This shaft carries the second rotor of a Roots vacuum pump. It turns at 2,900 rpm, driven through a gear with up to 35 N m at start.

Stations run from the chamber's middle, plus toward the motor:
- Rotor, 16 kg: bore Ø44 from -149.4 to -80, Ø45 from there to 136, then a Ø50 recess to 149.85 with a 6 mm cross slot. A Ø6 pin at 143 must drive it if its fit loosens.
- Both sides, 150 to 188: sleeves of Ø38 bore, clamped lengthwise.
- Bearings, bore 35: 188 to 215, and -188 to -211.
- Gear hub, bore 30, with an 8 × 7 × 40 key: -211 to -279.
- Spacer, bore 30: 215 to 233.
- Beyond hub and spacer, a 2 mm disc and a 9 mm lock nut, M30 × 1.5.

Gas pushes on the rotor with 230 N. Bending must stay below 0.03 mm, since the rotor runs with 0.3 mm gaps. 300 a year.

Stiffness and true seats decide this shaft, not strength: 35 N m gives only about 10 MPa of shear where the key seat leaves 26 mm of the Ø30. It is turned from quenched and tempered 42CrMo4 bar, which needs no hardening afterwards that could bend it, and all seats are ground between centres.

Between the rotor's seats it keeps Ø43. With 400 N of weight and gas at mid-span and 401 mm between bearings, it bends 0.015 mm, even if the rotor adds no stiffness.

The rotor's seats are Ø45.06 and Ø44.06 for a shrink fit. The waist between them clears the bore, so that only the seats need grinding. The Ø49 collar stops the rotor and takes the cross pin.

From there the diameters fall outward, 38, 35 and 30, so every piece slides over the smaller seats to its own. Bearing seats are 0.01 oversize and the gear's seat 0.02, to grip. Shallow reliefs at the shoulders let the wheel run out, and a 3 mm groove ends each thread.

The part in FreeCAD (millimetres):

```python
"""Driven shaft."""

import math

import FreeCAD as App
import Part
from FreeCAD import Vector

SLIP = 0.02  # off a shaft that a hub slides on
HALF_L = 150
ROTOR_BORE = {1: 45, -1: 44}  # at the drive and the gear end: both seats enter together
ROTOR_PRESS, ROTOR_SEAT_L = 0.06, 70  # shrunk on at 220 C
COLLAR_D, COLLAR_L = 49, 14
CROSS_PIN_D = 6
SLEEVE_BORE = 38
JOURNAL_D = 35
BEARING_AT = 38
FIXED_W, FLOATING_W = 27, 23  # 3207 at the drive end, with 0.03 of end play at most, and NU 2207 at the gears
FIXED_END = BEARING_AT + FIXED_W
FLOATING_END = BEARING_AT + FLOATING_W
END_D = 30
NUT_T = 9
NUT_OVERHANG, RUN_OUT_D, RUN_OUT_W = 1, 27.7, 3  # the thread beyond the nut, and its run-out groove
JOURNAL_PRESS, GEAR_PRESS = 0.01, 0.02  # in the bearings' inner rings, and in the gears' hubs
WAIST_D, UNDERCUT_W, UNDERCUT = 43, 2, 0.3  # the shafts' reliefs
CENTRE_D = 8  # 60 degree centre holes
SPACER_L = 18
DISC_T = 2
GEAR_W = 32
HUB_BACK, HUB_FRONT = 30, 6  # hub on either side of the teeth
GEAR_AT = FLOATING_END + HUB_BACK
GEAR_DISC_AT = GEAR_AT + GEAR_W + HUB_FRONT
DRIVE_DISC_AT = FIXED_END + SPACER_L
KEY_W = 8
KEY_H = 7
KEY_L = 40
KEY_SUNK = 4
GEAR_KEY_AT = GEAR_AT + 2
NECK_D = 28


def slope(degrees):
    return math.tan(math.radians(degrees))


def turn(*points):
    """Revolves a half section of (radius, z) about Z."""
    corners = [Vector(r, 0, z) for r, z in points]
    face = Part.Face(Part.makePolygon(corners + corners[:1]))
    return face.revolve(Vector(0, 0, 0), Vector(0, 0, 1), 360)


def key_seat(d, at):
    """A DIN 6885 seat on the +Y side of a shaft."""
    y, r, end = d / 2 - KEY_SUNK, KEY_W / 2, KEY_L / 2
    a, b = Vector(-r, y, at - end + r), Vector(-r, y, at + end - r)
    c, d = Vector(r, y, at + end - r), Vector(r, y, at - end + r)
    seat = Part.Wire([
        Part.LineSegment(a, b).toShape(),
        Part.Arc(b, Vector(0, y, at + end), c).toShape(),
        Part.LineSegment(c, d).toShape(),
        Part.Arc(d, Vector(0, y, at - end), a).toShape(),
    ])
    return Part.Face(seat).extrude(Vector(0, KEY_H, 0))


CROSS_WAY = App.Rotation(Vector(0, 0, 1), 45).multVec(Vector(0, 1, 0))  # between lobe and waist
CROSS_PIN = Vector(0, 0, HALF_L - COLLAR_L / 2)


def undercut(r, z, way=1):
    """The corners of a relief for the grinding wheel, from a shoulder at z to the seat of radius r beside it."""
    return [(r - UNDERCUT, z), (r - UNDERCUT, z + way * UNDERCUT_W), (r, z + way * UNDERCUT_W)][::way]


def shaft_steps(bearing_end, hub_d, disc_at):
    """Half section from the chamber outward: sleeve seat, bearing seat, hub seat and M30 x 1.5 for the lock nut."""
    sleeve, journal, hub, end = (SLEEVE_BORE - SLIP) / 2, (JOURNAL_D + JOURNAL_PRESS) / 2, hub_d / 2, END_D / 2
    tip = disc_at + DISC_T + NUT_T + NUT_OVERHANG
    steps = [*undercut(sleeve, 0), (sleeve, BEARING_AT - 3), (sleeve - 0.5, BEARING_AT - 2),
             *undercut(journal, BEARING_AT - 2), (journal, bearing_end - 1.5), (journal - 0.5, bearing_end - 0.5),
             *undercut(hub, bearing_end - 0.5), (hub, disc_at - RUN_OUT_W),
             (RUN_OUT_D / 2, disc_at - RUN_OUT_W), (RUN_OUT_D / 2, disc_at), (end, disc_at), (end, tip - 1), (NECK_D / 2, tip)]
    return [(r, HALF_L + z) for r, z in steps]


def shaft(stub, centre_d=CENTRE_D):
    """Both shafts are alike as far as the drive end's lock nut. The rotor is shrunk onto two seats, with a waist between them."""
    seat, small = ((d + ROTOR_PRESS) / 2 for d in ROTOR_BORE.values())
    waist, relief, collar = WAIST_D / 2, HALF_L - ROTOR_SEAT_L, HALF_L - COLLAR_L
    gear_end = [(r, -z) for r, z in reversed(shaft_steps(FLOATING_END, END_D + GEAR_PRESS, GEAR_DISC_AT))]
    middle = [(waist, -HALF_L), (small, 2 - HALF_L), (small, -relief), (waist, 2 - relief), (waist, relief - 4), (seat, relief),
              *undercut(seat, collar, -1), (COLLAR_D / 2, collar), (COLLAR_D / 2, HALF_L)]
    section = gear_end + middle + shaft_steps(FIXED_END, END_D - SLIP, DRIVE_DISC_AT) + stub
    z0, z1 = section[0][1], section[-1][1]
    body = turn((0, z0 + CENTRE_D / 2 / slope(30)), (CENTRE_D / 2, z0), *section,
                (centre_d / 2, z1), (0, z1 - centre_d / 2 / slope(30)))
    body = body.cut(key_seat(END_D, GEAR_KEY_X))
    return body.cut(Part.makeCylinder(CROSS_PIN_D / 2, 2 * COLLAR_D, CROSS_PIN - CROSS_WAY * COLLAR_D, CROSS_WAY))


GEAR_KEY_X = -HALF_L - GEAR_KEY_AT

result = shaft([])
Part.show(result)
```
